A hydraulic cylinder shifts the carriage of a forklift attachment sideways. Its far eye lies beyond the carriage's edge, and one of these parts on each side of the eye holds it there. The datum is the eye's axis.

- The eye is 53 mm wide, on a 20 mm pin.
- The carriage's flat top lies 50 mm below the axis. Its edge is 160 mm from the axis, toward the cylinder's rod, and it is free for fixing as far as 290 mm.
- The barrel, 50 mm in diameter, runs back over the carriage between the two parts.
- An oil port faces up, 55 mm from the axis. Its face is 29 mm above the axis, and its elbow must be free to turn.
- The cylinder pushes with up to 15.1 kN and pulls with 10.5 kN, in line with the barrel.
- Rain and site dirt.
- Needed: 80 a year.

Each part takes half of 15.1 kN, about 7.6 kN, in its own plane. A flat plate on edge suits that: 10 mm S355, laser cut, with the pin's hole reamed in line with its partner's after welding. The pin bears on 20 × 10 mm, or 38 MPa.

The foot runs along the carriage's top from 290 mm to its edge at 160, which gives 130 mm of weld. Past the edge the plate goes on at full depth, 76 mm, and then rises to a rounded eye with 16 mm of steel above the hole.

At the carriage's edge the force lies 12 mm off the middle of that depth. Pull and bending together come to about 20 MPa, so the arm is stiff rather than highly stressed. The top edge stays 26 mm above the axis, below the port's face at 29, so the elbow turns freely. Toward the carriage's middle the top slopes down to the foot.

The part in FreeCAD (millimetres):

```python
"""Outrigger."""

import math

import FreeCAD as App
import Part
from FreeCAD import Vector

DECK_Z = 1074  # a reference height below the carriage; it cancels out in the part
FRAME_H = 80
SHIFT_Z = DECK_Z + 142
SHIFT_BASE_Y = 400
SMALL_PIN = 20
CARRIAGE_T = 10
CARRIAGE_Z = DECK_Z + FRAME_H + 2
CARRIAGE_TOP = CARRIAGE_Z + CARRIAGE_T
OUTRIGGER_Y = 110
OUTRIGGER_T = 10


def outline(*corners):
    """A face through corners (x, y); a third number rounds that corner."""
    points = [Vector(corner[0], corner[1], 0) for corner in corners]
    bends = []
    for i, (x, y, *radius) in enumerate(corners):
        point = points[i]
        if not radius:
            bends.append((point,))
            continue
        r = radius[0]
        back = (points[i - 1] - point).normalize()
        ahead = (points[(i + 1) % len(points)] - point).normalize()
        half = back.getAngle(ahead) / 2
        setback = r / math.tan(half)
        middle = point + (back + ahead).normalize() * (r / math.sin(half) - r)
        bends.append((point + back * setback, middle, point + ahead * setback))

    edges = []
    for i, bend in enumerate(bends):
        edges.append(Part.LineSegment(bends[i - 1][-1], bend[0]).toShape())
        if len(bend) == 3:
            edges.append(Part.Arc(*bend).toShape())
    return Part.Face(Part.Wire(edges))


foot, edge = CARRIAGE_TOP - SHIFT_Z, OUTRIGGER_Y - SHIFT_BASE_Y
part = outline((edge, foot), (-60, foot, 20), (26, -26, 22), (26, 26, 24), (edge + 90, 26, 20), (edge, foot + 20, 5)).extrude(Vector(0, 0, OUTRIGGER_T))
hole = Part.makeCylinder(SMALL_PIN / 2, OUTRIGGER_T + 2, Vector(0, 0, -1))

result = part.cut(hole)
Part.show(result)
```
